On top of a transformer's oil conservator stands a short pipe stub, closed by a bolted lid that carries the vent pipe. The stub needs a flange.
- The stub is a 76.1 tube with a 3.2 wall, upright. Its square-cut end meets the flange's underside, 20 above the drum's crown.
- The lid is 134 across and 10 thick, with four holes for M10 bolts on a 106 circle, astride the centre lines.
- Between them lies a rubber gasket, squeezed from 5 to 4. A steel stop ring, 68 bore and 78 outside, sets the gap and needs full support.
- The nuts go underneath, beside the stub, where they must clear its weld. The bolts are 35 long.
- Pressure is up to 0.55 bar.
- Oil vapour inside, weather from -25 to 40 °C outside.
- One a transformer, 200 a year.

The flange joins a welded stub to a removable lid, so it is a flat ring of S235: weldable, and laser cut from plate with its holes in one step. It is 134 across to match the lid.

The bore is 68, a little less than the stub's 69.7. It equals the stop ring's bore, so the ring rests on solid metal over its whole 5 width. The stub's end is covered too, and can be welded all round its outside.

The four 11 holes lie on 106. A nut's corners then come within 44 of the axis, and the stub's outside is at 38, which leaves nearly 6 for the weld.

At 10 thick, two flanges and the gap make a grip of 24. The bolts stand out 11 below, inside the 20 over the drum. Pressure adds little: 0.055 × π/4 × 79² = 270 N, or under 70 N a bolt.

The part in OpenSCAD (millimetres):

```openscad
// Nozzle flange.

$fn = 192;

FLANGE_T = 10;
NOZZLE_FLANGE = [134, 106, 4];  // outside diameter, bolt circle, bolt count

size = NOZZLE_FLANGE;
bore = 68;
t = FLANGE_T;
hole = 11;  // M10 clearance

d = size[0];
circle_d = size[1];
count = size[2];

// Places children on a circle, astride the centre lines
module bolt_circle(d, count) {
    for (k = [0 : count - 1])
        rotate(360 * (k + 0.5) / count)
            translate([d / 2, 0])
                children();
}

linear_extrude(height = t)
    difference() {
        circle(d = d);
        bolt_circle(circle_d, count)
            circle(d = hole);
        circle(d = bore);
    }
```
